A steel water tank with 5 mm walls needs two pipe connections in its rear wall, one for an overflow and one for a drain valve. Each sits over a 26 mm hole in the flat wall and takes a fitting with a G1 male thread 18 mm long. The water stands less than 0.8 m above the lower one, so pressure is slight, but people will lean on the valve and pull on its hose. The joint with the tank must stay tight for good, in water with garnet in it. The yearly need is 120.

A 5 mm wall holds only two turns of a G1 thread, so the thread needs a body of its own. I turn it from S235 bar, because that welds straight to the tank and takes the same epoxy paint.

It is 45 mm across, which leaves almost 6 mm of wall round the 33.25 mm thread for someone leaning on the valve. The thread is 20 mm deep for an 18 mm fitting, and the core hole runs 5 mm further so that the tap can finish. The last 10 mm towards the tank have only the 26 mm bore. That leaves a 9.5 mm wall where the weld goes and keeps the thread 15 mm away from its heat. The bore matches the hole in the tank, so there is no step at the wall for garnet to settle on. A 1 mm chamfer finishes the outer end.

CAD program (OpenSCAD, mm):

```openscad
// Tank socket. A G1 port.

$fn = 96;

PIPE_D = 33.25;
PIPE_CORE = 30.75;
PIPE_THREAD_L = 20;
PIPE_BORE = 26;
SOCKET_D = 45;
SOCKET_L = 35;
eps = 0.01;

difference() {
    rotate_extrude()
        polygon([
            [0, 0],
            [SOCKET_D / 2, 0],
            [SOCKET_D / 2, SOCKET_L - 1],
            [SOCKET_D / 2 - 1, SOCKET_L],
            [0, SOCKET_L]
        ]);

    translate([0, 0, SOCKET_L - PIPE_THREAD_L])
        cylinder(d = PIPE_D, h = PIPE_THREAD_L + eps);

    translate([0, 0, SOCKET_L - PIPE_THREAD_L - 5])
        cylinder(d = PIPE_CORE, h = PIPE_THREAD_L + 5 + eps);

    translate([0, 0, -eps])
        cylinder(d = PIPE_BORE, h = SOCKET_L + 2 * eps);
}
```
